A robot's forearm is two servos in brackets, one at the elbow and one at the wrist, with their axes 80 mm apart. One part must join them.

- The brackets' floors lie in one plane, 15 mm from both axes. Each floor is 2 mm thick with four 3.4 mm holes, and takes M3 x 5 screws from the servo's side.
- Hole positions, along the forearm from the elbow's axis: -5.9, 26.1, 53.9 and 85.9 mm. Across it, from the arm's middle plane: 3.2 and 13.1 mm.
- A cable clip needs an M3 thread at 40 mm along and 18 mm across.
- The joints' forks stand 25 mm either side of the middle plane.
- The arm bends this part across its plane. The worst case is the elbow servo's stall, 3.92 N m.
- Weight here loads the shoulder.

Three a year, used indoors.

The brackets already lie in one plane, so a flat plate joins them without a bend. It is laser cut from 5052-H32, 104 x 28 mm, tapped M3 at the nine screw points, and black anodised.

The screws reach 3 mm past the brackets, and 3 mm is also the least sheet in which I trust an M3 thread. That sets the thickness, and bending confirms it. Three 10 mm holes on the plate's centreline save weight. Across the middle one and the clip's thread beside it, 15 mm of width remains, with a section modulus of 15 x 3² / 6 = 22.5 mm³. The full stall torque would bend it to 3920 / 22.5 = 174 MPa, just under the alloy's yield of about 190. At 2 mm thick it would be 392 MPa, and the plate would stay bent.

Nothing is mounted beyond the wrist's screws, so the plate ends at 92 mm, 6 mm past the last of them, as at the elbow. It weighs 21 g. Running on to 104 mm would add 2.7 g of dead weight for the shoulder to lift.

CAD program (build123d, mm):

```python
"""Forearm spine. x runs up the forearm from the elbow's axis, y across it from the arm's middle plane."""

import math
from build123d import *

THICK_SHEET = 3
M3 = 3
SERVO_MID = 10.1
HORN_FACE = 44.5
BRACKET_HOLES = [(SERVO_MID + x, z) for x in (-16, 16) for z in (6.4, 16.3)]
IDLE_CHEEK = -5.5
JOINT_MID = (HORN_FACE + IDLE_CHEEK) / 2
FOREARM = 80
SPINE_Y, SPINE_Z = (-6, 22), (-12, 92)
SPINE_CLIP_AT = (FOREARM / 2, 18)


def outline(points, corner=0):
    """A face from its corners; a third number is that corner's own radius."""
    face = Face(Wire.make_polygon([p[:2] for p in points]))
    face = face if face.normal_at().Z > 0 else Face(Wire.make_polygon([p[:2] for p in points[::-1]]))
    for p in points:
        if radius := p[2] if len(p) > 2 else corner:
            face = face.fillet_2d(radius, [min(face.vertices(), key=lambda v: math.hypot(v.X - p[0], v.Y - p[1]))])
    return face


def oblong(xs, ys, corner):
    return outline([(xs[0], ys[0]), (xs[1], ys[0]), (xs[1], ys[1]), (xs[0], ys[1])], corner)


with BuildPart() as spine:
    with BuildSketch():
        add(oblong(SPINE_Z, SPINE_Y, 3))
        with Locations(*[(u, JOINT_MID - z) for x, z in BRACKET_HOLES for u in (x, FOREARM - x)], SPINE_CLIP_AT):
            Circle(M3 / 2, mode=Mode.SUBTRACT)
        with Locations(*[(u, sum(SPINE_Y) / 2) for u in (SERVO_MID, FOREARM / 2, FOREARM - SERVO_MID)]):
            Circle(5, mode=Mode.SUBTRACT)
    extrude(amount=THICK_SHEET)

result = spine.part
```
